- Joins a camera head's pan joint to the two hangers of a rope trolley. Datum: the pan axis, x along the rope.
- Above: hanger feet with M5 threads at x = 58.5 and y = 22 mm, each way. The feet cover x from 52 to 65 mm.
- Above, in the middle: a slip ring with a 19.7 mm spigot, three M3 screws on a 31 mm circle, and a 20 x 1.5 mm O-ring to keep rain out of the joint.
- Above: a flat-bottomed receiver, 30 x 72 mm, centred at x = 34, with M3 screws at y = 51 mm each way.
- Below: the pan joint, held by six M3 screws on a 91.5 mm circle.
- Below: two safety catches with M5 threads at x = 7 and y = 65.5 mm, each way. Their outer corners reach a radius of 74.3 mm.
- It carries up to 20 kg. 40 a year.

Every neighbour bolts to one of two parallel faces, so this can be a flat disc. I laser cut it from 6.35 mm aluminium 6061-T6 plate, then mill the seal seat and add countersinks and threads. The diameter of 152 mm covers the catches' corners with under 2 mm to spare.

The load path is short. The joint's screws sit at a radius of 45.75 mm and the hangers at x = 58.5 mm, so 200 N hardly bends the plate.

The receiver stands over two of the joint's six screws, so all six are countersunk flush. Hangers and catches get plain 5.5 mm holes, since their threads are in the thicker parts. The slip ring and the receiver screw into M3 threads in the plate itself.

The central hole is 20 mm. Round it a recess 24 mm wide and 1.2 mm deep holds the 1.5 mm O-ring, which the slip ring's flange squeezes by 0.3 mm. That stops rain at the central hole only. The slip ring's three threads run right through the plate outside the O-ring, and the joint's six holes are open from above too, so all nine screws are set in medium-strength sealing thread locker, with a ring of it under the six countersunk heads. They still come out with a hand key, but need cleaning and fresh locker each time they go back.

CAD program (OpenSCAD, mm):

```openscad
// Head plate.

$fn = 96;

PLATE = 6.35;
HANGER_X = 52;
HANGER_WEB = 13;
HANGER_SCREWS = [-22, 22];
HEAD_PLATE_D = 152;
SLIP_RING_PCD = 31;
SLIP_RING_SEAL = 1.2;
RECEIVER = [34, 0];
RECEIVER_SCREWS = [[0, -51], [0, 51]];
CATCH_SCREW_R = 65.5;
CATCH_SCREWS = [-7, 7];
LARGE_STATOR = 85;
CAP_SCREWS = 6;
CLEAR_3 = 3.4;
CLEAR_5 = 5.5;
eps = 0.01;

function cap_pcd(stator) = stator + 6.5;

function ring(pcd, count, start = 0) =
    [for (k = [0 : count - 1])
        let (t = start + k * 360 / count)
        pcd / 2 * [cos(t), sin(t)]];

function about(centre, points) = [for (p = points) centre + p];

module drill(places, d) {
    for (p = places)
        translate([p[0], p[1], -eps])
            cylinder(h = PLATE + 2 * eps, d = d);
}

module countersink(places, screw, clear) {
    lead = (2.24 * screw - clear) / 2;
    drill(places, clear);
    for (p = places)
        translate([p[0], p[1], PLATE - lead])
            cylinder(h = lead + eps, r1 = clear / 2, r2 = clear / 2 + lead + eps);
}

HANGER_FEET = [for (side = [-1, 1], y = HANGER_SCREWS) [side * (HANGER_X + HANGER_WEB / 2), y]];
CATCH_TOPS = [for (side = [-1, 1], x = CATCH_SCREWS) [x, side * CATCH_SCREW_R]];

difference() {
    cylinder(h = PLATE, d = HEAD_PLATE_D, $fn = 288);

    drill([[0, 0]], 20);
    translate([0, 0, PLATE - SLIP_RING_SEAL])
        cylinder(h = SLIP_RING_SEAL + eps, d = 24);

    drill(concat(HANGER_FEET, CATCH_TOPS), CLEAR_5);
    // Sealing thread locker on the joint's six screws, also under their heads, and on the slip ring's three keeps rain out of the joint
    countersink(ring(cap_pcd(LARGE_STATOR), CAP_SCREWS, 30), 3, CLEAR_3);
    drill(concat(ring(SLIP_RING_PCD, 3, 60), about(RECEIVER, RECEIVER_SCREWS)), 3);
}
```
